Four places on a log grapple need a seat for a 24.85 mm pin in plate that is too thin to hold it: two legs of 12 mm and two fork ears of 10 mm, all with 35.2 mm holes. The pins are kept from turning in these seats. On one side of each plate a moving part or a locking flag lies close, so nothing may stand out there. On the other side, the fork ears have 26 mm before the next moving part. The worst load comes at the ears when a fork is blocked: a 65.6 kN cylinder push shared by two seats, 33 kN each. Opposite seats must line up after welding. Mud and rain; 1,200 a year.

Since the pin does not turn here, the seat needs bearing length but no bush and no grease. A plain S355 boss, turned from tube and welded in, is enough.

It is 34 mm long. A neck of 35 mm diameter and 10 mm length drops into the plate's hole and centres the boss. It ends flush in the 10 mm ears and 2 mm short of the far face in the 12 mm legs, so the close side stays clear. The remaining 24 mm, at 42 mm diameter, stands on the free side and leaves 2 mm to the next part at the ears. Its shoulder sets the depth and gives the weld a corner to lie in.

Bearing pressure is 33 kN / (24.85 × 33) = 40 MPa, allowing for the 1 mm chamfer that leads the pin in. The 25 mm bore is reamed in line with its partner after welding, because weld shrinkage would otherwise bind the pin.

The part in FreeCAD (millimetres):

```python
"""Pin boss."""

import FreeCAD as App
import Part
from FreeCAD import Vector

HEAVY = 10
PIN_BORE = 25
BOSS_L = 34
BOSS_D = 42
BOSS_NECK = 35
length = BOSS_L
outer = BOSS_D
neck = BOSS_NECK
bore = PIN_BORE
plate = HEAVY

boss = Part.makeCylinder(neck / 2, plate)
boss = boss.fuse(Part.makeCylinder(outer / 2, length - plate, Vector(0, 0, plate)))
boss = boss.cut(Part.makeCylinder(bore / 2, length)).removeSplitter()

top_edges = [e for e in boss.Edges if all(abs(v.Z - length) < 1e-5 for v in e.Vertexes)]
boss = boss.makeChamfer(1, top_edges)

result = boss
Part.show(result)
```
